The hood covers a flail rotor whose tips sweep a cylinder 343 mm in diameter and 800 mm wide at 46 m/s, and it must stop stones while letting standing growth enter from the front. Taking the rotor's axis as datum, it joins side plates 410 mm to each side, carries a square cross beam on top with its underside 190 mm up and its centre 15 mm back, offers a vertical face 334 mm ahead, between 45 and 92 mm up, on which an apron slides, and holds a rubber flap by six M8 screws at 110 mm pitch, 190 mm behind and 60 mm below. Output is 200 a year, for wet and abrasive work.

Stones at 46 m/s call for a tough sheet with no joints in their path, so the hood is one piece of 3 mm S235, laser cut and folded five times. Rolling a curve would follow the rotor more exactly, but flats are easier to weld to and seat the beam, flap and apron.

The folds keep the back, the rear slope and the top between 16 and 20 mm from the flail tips, so cuttings are carried round and don't pack behind the rotor. The lower rear edge turns in under 45° and ends about 30 mm above the flails' lowest point.

Toward the front the roof slopes down to a wall about 160 mm ahead of the tips, which leaves the mouth open for growth. At 820 mm wide it leaves 10 mm beside the flails at each end. Six 9 mm holes take the flap.

The model, in build123d:

```python
"""Hood. x runs to the right from the middle, y forward from the mower's rear wall, z up from the ground; the rotor's axis lies at y = 1390, z = 280."""

from math import atan2, cos, degrees, pi, radians, sin
from build123d import *

M8_HOLE = 9
HEAD_HALF = 410
HOOD_SHEET = 3
HOOD_BACK = 1200
HOOD_TOP = 470
HOOD_FRONT = 1724
HOOD_HEEL, HOOD_KNEE, HOOD_BROW, HOOD_NOSE = (HOOD_BACK, 340), (1275, HOOD_TOP), (1469, HOOD_TOP), (HOOD_FRONT, 372)
HOOD = ((1262, 139), (HOOD_BACK, 201), HOOD_HEEL, HOOD_KNEE, HOOD_BROW, HOOD_NOSE, (HOOD_FRONT, 325))
FLAP_SCREW_Z = 220
FLAP_SCREWS = [(110 * (k - 2.5), FLAP_SCREW_Z) for k in range(6)]
RIGHT = (1, 0, 0)
AFT = (0, -1, 0)
CUTS = Mode.SUBTRACT


def polar(radius, angle, centre=(0, 0)):
    return centre[0] + radius * cos(radians(angle)), centre[1] + radius * sin(radians(angle))


def outline(corners, plane=Plane.XY):
    """A polygon through (x, y) or (x, y, corner radius)."""
    points = [c[:2] for c in corners]
    clockwise = sum(a[0] * b[1] - a[1] * b[0] for a, b in zip(points, points[1:] + points[:1])) < 0
    with BuildSketch(plane) as sketch:
        with BuildLine():
            Polyline(*(points[::-1] if clockwise else points), close=True)
        make_face()
        for x, y, radius in (c for c in corners if len(c) == 3):
            fillet(sketch.vertices().sort_by_distance((x, y, 0))[0], radius)
    return sketch.sketch


def folded(line, thickness, radius, plane=Plane.XY):
    """The section of a bent sheet: one face follows the line, the metal lies to its left."""
    ways = [atan2(b[1] - a[1], b[0] - a[0]) for a, b in zip(line, line[1:])]
    near, far = [], []
    for (x, y), before, after in zip(line, ways[:1] + ways, ways + ways[-1:]):
        turn = (after - before + pi) % (2 * pi) - pi
        other = polar(thickness / cos(turn / 2), degrees(before + turn / 2) + 90, (x, y))
        near.append((x, y, radius + thickness * (turn > 0)) if turn else (x, y))
        far.append((*other, radius + thickness * (turn < 0)) if turn else other)
    return outline(near + far[::-1], plane)


def holes(places, diameter, plane=Plane.XY, reach=(-1, 30)):
    add([Solid.make_cylinder(diameter / 2, reach[1] - reach[0], Plane(plane.from_local_coords((*p, reach[0])), z_dir=plane.z_dir)) for p in places], mode=CUTS)


REAR = Plane((0, 0, 0), x_dir=RIGHT, z_dir=AFT)

with BuildPart() as part:
    extrude(folded(HOOD[::-1], HOOD_SHEET, HOOD_SHEET, Plane.YZ), HEAD_HALF, both=True)
    holes(FLAP_SCREWS, M8_HOLE, REAR.offset(-HOOD_BACK), (-HOOD_SHEET, 0))

result = part.part
```
